Three R03 cells lie side by side in the back of a toy's remote, 10.6 mm apart, their surfaces 1.85 mm in from the case's back face. The cover for them fits a recess 1.3 mm deep and 34.1 mm wide, which runs from x = -26.95 to 36.0, measured from the middle of the tray. At the left end two notches, 3.4 mm wide and 5.3 mm each side of the centreline, lead behind a ledge whose inner face is 2.5 mm in. At x = 30.6 an M2 brass insert starts 5.3 mm in, at the bottom of a pocket 6.1 mm wide that runs from x = 27.55 to 35.35. Toy safety rules ask that the cover need a tool and that its screw, M2 x 7 with 3 mm of thread and a 1.4 mm waist, stay with the cover when loose. 100,000 covers a year.

The rule on the screw shapes the right-hand end. A cup there sinks the head and has a 0.9 mm floor with a 1.6 mm hole. The M2 thread is driven through that hole once; afterwards the 1.4 mm waist hangs in it. The cup is 5.3 mm high, so the 3 mm thread can draw back fully out of the insert and still be held.

At the left, two tabs 3 mm wide reach 1.3 mm behind the ledge. The cover drops in, slides left and is locked by the single screw.

The plate is 1.3 mm thick, flush with the back, and 61 mm long, which leaves room for the slide. Two low ribs end 0.1 mm from the cells and stop them rattling. ABS is stiff enough at this thickness. It is injection moulded, with the parting stepped up under the tabs so that they need no slide.

The model, in CadQuery:

```python
"""Cell lid. x = 0 is the middle of the tray, y = 46.3 its centreline; the case's back face is z = -19, and +z leads into the case."""

import math
import cadquery as cq

TAB_REACH = 1.5
CAPTIVE = 2
CAPTIVE_LONG = 7
CAPTIVE_THREAD = 3
CAPTIVE_HEAD = (3.8, 1.3)
KEEPER_D, KEEPER_HOLE, KEEPER_FLOOR = 5.7, 1.6, 0.9  # the thread is run through the floor once, and then hangs behind it
KEEPER_HIGH = CAPTIVE_HEAD[1] + CAPTIVE_LONG - CAPTIVE_THREAD
BACK = -19
CELL_D = 10.3
CELL_PITCH = 10.6
CELL_Y = 46.3
CELL_Z = -12
CELL_ROWS = [CELL_Y + k * CELL_PITCH for k in (-1, 0, 1)]
TRAY_HALF = 25.6
TRAY_WIDE = 32
LID_T = 1.3
LID_SCREW = 30.6
LID_TAB_W = 3
LID_TABS = [CELL_Y + k * CELL_PITCH / 2 for k in (-1, 1)]


def tan(degrees):
    return math.tan(math.radians(degrees))


def peg(x, y, d, tip, root, draft=0.6):
    """A round boss or hole along z, d across at the tip and wider toward the root."""
    wide = d + 2 * abs(tip - root) * tan(draft)
    low, high = (d, wide) if tip < root else (wide, d)
    cone = cq.Solid.makeCone(low / 2, high / 2, abs(tip - root), cq.Vector(x, y, min(tip, root)))
    return cq.Workplane(obj=cone)


def hole(x, y, d, z0, z1):
    return cq.Workplane("XY", origin=(x, y, z0)).circle(d / 2).extrude(z1 - z0)


def block(x0, x1, y0, y1, tip, root, draft=0.0):
    """A rib, wall or pocket along z, of the given size at the tip and wider toward the root."""
    base = cq.Workplane("XY", origin=((x0 + x1) / 2, (y0 + y1) / 2, root))
    if not draft:
        return base.rect(x1 - x0, y1 - y0).extrude(tip - root)
    grow = abs(tip - root) * tan(draft)
    return (
        base.rect(x1 - x0 + 2 * grow, y1 - y0 + 2 * grow)
        .workplane(offset=tip - root)
        .rect(x1 - x0, y1 - y0)
        .loft(ruled=True)
    )


def keeper(body, x, y, face):
    """A cup on a cover whose outside lies at z = face. Its captive screw draws back into it, clear of the insert."""
    (head_d, head_high), top = CAPTIVE_HEAD, face + KEEPER_HIGH
    floor = face + head_high + KEEPER_FLOOR
    return (
        body.union(peg(x, y, KEEPER_D - 0.1, floor, face + 0.5, draft=1))
        .union(peg(x, y, KEEPER_D - 1.6, top, floor - 0.1, draft=1))
        .cut(hole(x, y, head_d + 0.3, face - 1, face + head_high))
        .cut(hole(x, y, KEEPER_HOLE, face, top))
        .cut(peg(x, y, CAPTIVE + 0.3, floor, top + 1))
    )


hook, edge = BACK + LID_T + 1.25, -TRAY_HALF - 1.2
right = LID_SCREW + KEEPER_D / 2 + 0.7

lid = (
    cq.Workplane("XY", origin=((edge + right) / 2, CELL_Y, BACK))
    .rect(right - edge, TRAY_WIDE + 1.8)
    .extrude(LID_T)
    .edges("|Z")
    .fillet(1.2)
)
for y in LID_TABS:
    y0, y1 = y - LID_TAB_W / 2, y + LID_TAB_W / 2
    lid = lid.union(block(edge, edge + 1.1, y0, y1, hook + 1.1, BACK + 1, 0.6))
    lid = lid.union(block(edge - TAB_REACH, edge + 0.5, y0, y1, hook + 1.1, hook))
for x in (-12, 12):
    lid = lid.union(
        block(x - 0.5, x + 0.5, CELL_ROWS[0] - 3, CELL_ROWS[2] + 3, CELL_Z - CELL_D / 2 - 0.1, BACK + 1)
    )

result = keeper(lid, LID_SCREW, CELL_Y, BACK)
```
